We need 40 stub axles a year for the driven wheels of a small indoor robot. Measured outward from the inner face of the inner bearing, two 4 mm bore bearings sit at 0 to 4 mm and 7 to 11 mm, with inner rings 5.6 mm across. A gear follows from 11 to 19 mm and the wheel from 19 to 29.5 mm. Both have 4.02 mm bores and M2.5 set screws, at 13.5 and 21 mm, which must line up. The axle must not move outward through the bearings. The tyre carries up to 64 N at 26.25 mm, and the gear passes 0.12 N m to the wheel at its peak.

The load hangs outside both bearings, so bending decides. Taken from the outer bearing's middle at 9 mm, 64 N x 17.25 mm on a round 4 mm section gives about 176 MPa. Where the flat starts, the arm is 14.25 mm and the weaker section sees about 175 MPa. Stainless steel 303 carries that, turns cleanly and doesn't rust.

A head 5.5 mm across and 1.5 mm thick stops the axle against the inner bearing. It is just smaller than the 5.6 mm inner ring, so it doesn't rub on the standing parts.

One milled flat, 1.5 mm from the centre, serves both set screws and lines them up. It starts at 12 mm, 1 mm past the outer bearing, so both bearings sit on full round. The axle ends flush with the wheel at 29.5 mm, with a 0.3 mm chamfer to lead the parts on.

CAD program (OpenSCAD, mm):

```openscad
// Axle. The flat for the set screws looks to +y.

$fn = 96;

LEAD_IN = 0.3;
WHEEL_X = 40;
WHEEL_WIDTH = 6.5;
SHAFT_D = 4;
SHAFT_FLAT = 1.5;
BLOCK_X = 28;
BLOCK_DEPTH = 10;
BEARING_FLANGE = 1;
BEARING_SPAN = BLOCK_DEPTH + BEARING_FLANGE;
AXLE_X = BLOCK_X - BEARING_SPAN;
AXLE_HEAD_D = 5.5;
AXLE_HEAD = 1.5;
AXLE_LENGTH = WHEEL_X + WHEEL_WIDTH - AXLE_X;
AXLE_ROUND = BEARING_SPAN + 1;

// Half the section of the axle, from (radius, z).
AXLE_SECTION = [
    [0, -AXLE_HEAD],
    [AXLE_HEAD_D / 2, -AXLE_HEAD],
    [AXLE_HEAD_D / 2, 0],
    [SHAFT_D / 2, 0],
    [SHAFT_D / 2, AXLE_LENGTH - LEAD_IN],
    [SHAFT_D / 2 - LEAD_IN, AXLE_LENGTH],
    [0, AXLE_LENGTH]
];

module axle() {
    difference() {
        rotate_extrude() polygon(AXLE_SECTION);
        translate([-SHAFT_D / 2, SHAFT_FLAT, AXLE_ROUND])
            cube([SHAFT_D, SHAFT_D, AXLE_LENGTH]);
    }
}

axle();
```
